Four equal arms form the parallelogram that lifts a container's end. Design one arm.

Datum is its rear pivot, with the arm in its middle position. The rear pivot is a 65 mm journal with a bronze bush of 75 mm outside diameter; there are 48.6 mm between its end faces. The front pivot lies 740 mm ahead and 100 mm higher. It is a 50 mm pin with a 65 mm bush, in a welded fork 51 mm wide. Both bushes are 48 mm long and need grease.

The arm swings from 11.5° below this position to 29° above it. At the top it passes over a tyre: 385 mm ahead of the rear pivot, its underside must then be at least 255 mm above that pivot. A second arm runs parallel, 200 mm above.

The load between the pivots is up to 140 kN, pull or push. Centres must match across a set. 160 a year, outdoors.

A straight arm 90 mm deep would have its underside only about 230 mm up over the tyre, so this one is cranked. Its knee lies 335 mm ahead and 114 mm up, which gives about 285 mm.

The crank costs bending. The knee is 68 mm off the line of the pivots, so 140 kN gives 9.5 kN m. In a section 50 × 90 mm that is 141 MPa, plus 31 MPa of direct stress. S355 carries it with a factor of about two.

I flame-cut the arm in one piece from 50 mm plate, with no weld at the knee. Both eyes are faced to 48 mm and bored in one set-up, so all arms get the same centres and no fit depends on the rolled surface. The eyes have radii of 55 and 50 mm, blended in with 30 mm. Each has an M6 nipple thread on top and a 5 mm grease way to its bush.

The part in CadQuery (millimetres):

```python
"""Arm, drawn flat: x ahead and y up from the rear pivot, z through the plate from one face."""

import cadquery as cq

LEAD_IN = 1
ARM_SPAN = (740, 100)
ARM_KNEE = (335, 114)
ARM_T = 50
ARM_DEPTH = 90
ARM_ENDS = (55, 50)
EYE_T, EYE_FACE_R = 48, 80  # both eyes are faced on both sides, so that no fit depends on the plate as rolled
FACING = (ARM_T - EYE_T) / 2
ARM_EYES, NIPPLE_TAP, GREASE_WAY = [(0, 0), ARM_SPAN], 9, 5
PIN_D = 50
JOURNAL_D = 65
BUSHES = ((JOURNAL_D, 75, 2.5), (PIN_D, 65, 1))  # on the journal and on the pin: bore, outside, inner chamfer

ARM_NIPPLES = [(y, z + r) for (y, z), r in zip(ARM_EYES, ARM_ENDS)]


def arm_plate():
    knee, span = cq.Vector(*ARM_KNEE), cq.Vector(*ARM_SPAN)
    rise, run = knee.normalized(), (span - knee).normalized()
    foot = cq.Vector(rise.y, -rise.x) * (ARM_DEPTH / 2)
    nose = cq.Vector(run.y, -run.x) * (ARM_DEPTH / 2)
    bend = (foot + nose) * (1 / (1 + rise.dot(run)))
    below, above = knee + bend, knee - bend

    corners = [foot, below, span + nose, span - nose, above, foot * -1]
    plate = (
        cq.Workplane("XY")
        .polyline([(p.x, p.y) for p in corners])
        .close()
        .extrude(ARM_T)
        .edges(cq.selectors.NearestToPointSelector((below.x, below.y, ARM_T / 2)))
        .fillet(30)
        .edges(cq.selectors.NearestToPointSelector((above.x, above.y, ARM_T / 2)))
        .fillet(30 + ARM_DEPTH)
    )
    for eye, r in zip(ARM_EYES, ARM_ENDS):
        plate = plate.union(cq.Workplane("XY").center(*eye).circle(r).extrude(ARM_T))
    for eye, way in zip(ARM_EYES, (rise, run * -1)):
        neck = cq.Vector(*eye, ARM_T / 2) + way * 30
        plate = plate.edges("|Z").sort(lambda e: (e.Center() - neck).Length)[:2].fillet(30)
    return plate


arm = arm_plate()
for eye, (_, d, _), at in zip(ARM_EYES, BUSHES, ARM_NIPPLES):
    for z in (0, ARM_T - FACING):
        arm = arm.cut(cq.Workplane("XY", origin=(*eye, z)).circle(EYE_FACE_R).extrude(FACING))

    # Machined bore through the eye, with a lead-in at both faces
    arm = arm.cut(cq.Workplane("XY", origin=(*eye, 0)).circle(d / 2).extrude(ARM_T))
    arm = (
        arm.edges("%CIRCLE")
        .filter(lambda e: abs(e.radius() - d / 2) < 0.01)
        .chamfer(LEAD_IN)
    )

    nipple = cq.Workplane("XZ", origin=(*at, ARM_T / 2))
    arm = arm.cut(nipple.circle(6 / 2).extrude(NIPPLE_TAP, both=True))
    arm = arm.cut(nipple.circle(GREASE_WAY / 2).extrude(d / 2))

result = arm
```
